- Last gear of a welding robot's twist axis: it turns the hollow tool shaft without play. Datum: rear face of the bearing shim on that shaft; "behind" is away from the tool.
- Pinion: 16 teeth, module 0.8, shifted +0.3, at 44.8 centres for a ratio of 6. Its teeth lie 4.5 to 17 behind.
- Shaft: 60 across, ending 2 behind, six M4 threads on a 53 circle. The gear's end presses on the shim.
- A second, spring-loaded gear 4 wide must turn on this one. Six springs, 2.5 across and 8 long fitted, lie half in each at radius 33.8, and turn the second gear against the pinion's other flanks with 3.2 N m. A 2 mm pin holds both until assembly.
- Seal for a 45 shaft, 16.5 to 20.5 behind.
- A cable passage of 42 stays open.
- Torque 20 N m peak, 102 rpm, in grease. 900 a year.

The ratio asks for 96 teeth. A shift of −0.3 cancels the pinion's and keeps the 44.8 centres. In one direction the springs' 3.2 N m adds to the peak of 20, and the teeth carry 23.2 / 0.0384 = 604 N. With a form factor of about 2.3 and 6.5 of width, that is 2.3 × 604 / (6.5 × 0.8) = 267 MPa at the root, which suits 42CrMo4 with induction-hardened teeth.

One turned piece does the rest. In front, a hub of 63 is the journal for the spring-loaded gear. Its end has a register 2 deep, which centres it on the shaft. Behind, a sleeve of 45 runs in the seal. Register, hub and sleeve are ground.

Six pockets, 4 × 10 and 1.3 deep, hold half of each spring. They are longer than the fitted spring, so one end stays free to push the other gear. Screw heads sink 4.5 into the rear face, clear of the seal.

The teeth are hobbed. They stand well above hub and sleeve, so the hob runs out freely.

CAD program (CadQuery, mm):

```python
"""Output gear. z runs along the shaft toward the tool; the brief's datum, the shim's rear face, lies at z = 138."""

import math
import cadquery as cq


def polar(r, angle, about=(0, 0)):
    return about[0] + r * math.cos(math.radians(angle)), about[1] + r * math.sin(math.radians(angle))


def circle_of(pcd, count, start=0):
    return [polar(pcd / 2, start + 360 * k / count) for k in range(count)]


LEAD_IN = 0.5
RIM_LEAD_IN = 0.4  # on the narrow end faces
PLAY = 0.04
CLEAR = {3: 3.4, 4: 4.5, 5: 5.5, 6: 6.6, 8: 9, 10: 11, 12: 13.5}
MODULE = 0.8
SPUR_TEETH = (16, 96)
BACKLASH = 0.05
PASSAGE = 42
GEAR_SCREWS = circle_of(53, 6, 30)


def flank(teeth, r, shift=0.0, backlash=BACKLASH):
    """Half the angle of an involute tooth at the radius r."""
    pressure = math.radians(20)
    at_r = math.acos(min(1, MODULE * teeth / 2 * math.cos(pressure) / r))
    half = (math.pi / 2 + 2 * shift * math.tan(pressure) - backlash / MODULE) / teeth
    return math.degrees(half + math.tan(pressure) - pressure - math.tan(at_r) + at_r)


def around(tool, count):
    """Copies of a tool, evenly spaced about the shaft."""
    return cq.Compound.makeCompound(
        [tool.val().rotate(cq.Vector(0, 0, 0), cq.Vector(0, 0, 1), 360 * k / count) for k in range(count)]
    )


def tooth_gaps(teeth, shift, start, end):
    root, tip = MODULE * (teeth / 2 + shift - 1.25), MODULE * (teeth / 2 + shift + 1.2)
    right = [polar(r, flank(teeth, r, shift)) for r in (root, (root + tip) / 2, tip)]
    left = [polar(r, 360 / teeth - flank(teeth, r, shift)) for r in (root, (root + tip) / 2, tip)]
    gap = (
        cq.Workplane("XY", origin=(0, 0, start))
        .moveTo(*right[0])
        .threePointArc(right[1], right[2])
        .lineTo(*left[2])
        .threePointArc(left[1], left[0])
        .close()
        .extrude(end - start)
    )
    return around(gap, teeth)


def drilled(spots, d, start, end):
    return cq.Workplane("XY", origin=(0, 0, start)).pushPoints(spots).circle(d / 2).extrude(end - start)


FLANGE_BEARINGS = (140, 172)
SHIFT = 0.3
GEAR_SPAN = (123, 129.5)
SPLIT_SPAN = (129.5, 133.5)
SPRING_R = 33.8
SPRING_D = 2.5
SPRING_FITTED = 8
SPRING_FREE = 9.8
POCKET_HALF = 2
GEAR_PIN = [polar(34, 30)]  # in a wider hole of the split gear: it keeps the springs wound until the pinion is in
GEAR_HUB = 63
GEAR_SLEEVE = 45
SLEEVE_START = 114
FLANGE_SHIM = 2
HUB_END = FLANGE_BEARINGS[0] - FLANGE_SHIM
GEAR_D = MODULE * (SPUR_TEETH[1] + 2 - 2 * SHIFT)


def spring_pockets():
    """Each holds one end of its spring, and leaves the other free."""
    length = SPRING_FREE + 0.2
    pocket = (
        cq.Workplane("XY")
        .box(2 * POCKET_HALF, length, 2, centered=(True, True, False))
        .edges("|Z")
        .fillet(1)
        .translate((SPRING_R, (length - SPRING_FITTED) / 2, SPLIT_SPAN[0] - SPRING_D / 2 - 0.05))
    )
    return around(pocket, 6)


GEAR_SEAT, GEAR_SCREW_SEAT, GEAR_REGISTER = HUB_END - 2, 127.5, 60.04

sleeve_r, gear_r, hub_r = GEAR_SLEEVE / 2, GEAR_D / 2, (GEAR_HUB - PLAY) / 2
passage_r, register_r = PASSAGE / 2, GEAR_REGISTER / 2

# Half the section of the turned piece: up the outside, down the inside
section = [
    (sleeve_r - RIM_LEAD_IN, SLEEVE_START),
    (sleeve_r, SLEEVE_START + RIM_LEAD_IN),
    (sleeve_r, GEAR_SPAN[0]),
    (gear_r - LEAD_IN, GEAR_SPAN[0]),
    (gear_r, GEAR_SPAN[0] + LEAD_IN),
    (gear_r, GEAR_SPAN[1] - LEAD_IN),
    (gear_r - LEAD_IN, GEAR_SPAN[1]),
    (hub_r, GEAR_SPAN[1]),
    (hub_r, HUB_END - RIM_LEAD_IN),
    (hub_r - RIM_LEAD_IN, HUB_END),
    (register_r + RIM_LEAD_IN, HUB_END),
    (register_r, HUB_END - RIM_LEAD_IN),
    (register_r, GEAR_SEAT),
    (passage_r + LEAD_IN, GEAR_SEAT),
    (passage_r, GEAR_SEAT - LEAD_IN),
    (passage_r, SLEEVE_START + RIM_LEAD_IN),
    (passage_r + RIM_LEAD_IN, SLEEVE_START),
]

result = (
    cq.Workplane("XZ")
    .polyline(section)
    .close()
    .revolve(360, (0, 0, 0), (0, 1, 0))
    .cut(drilled(GEAR_SCREWS, 7.5, GEAR_SPAN[0], GEAR_SCREW_SEAT))
    .cut(drilled(GEAR_SCREWS, CLEAR[4], GEAR_SCREW_SEAT, GEAR_SEAT))
    .cut(spring_pockets())
    .cut(drilled(GEAR_PIN, 2, *GEAR_SPAN))
    .cut(tooth_gaps(SPUR_TEETH[1], -SHIFT, *GEAR_SPAN))
)
```
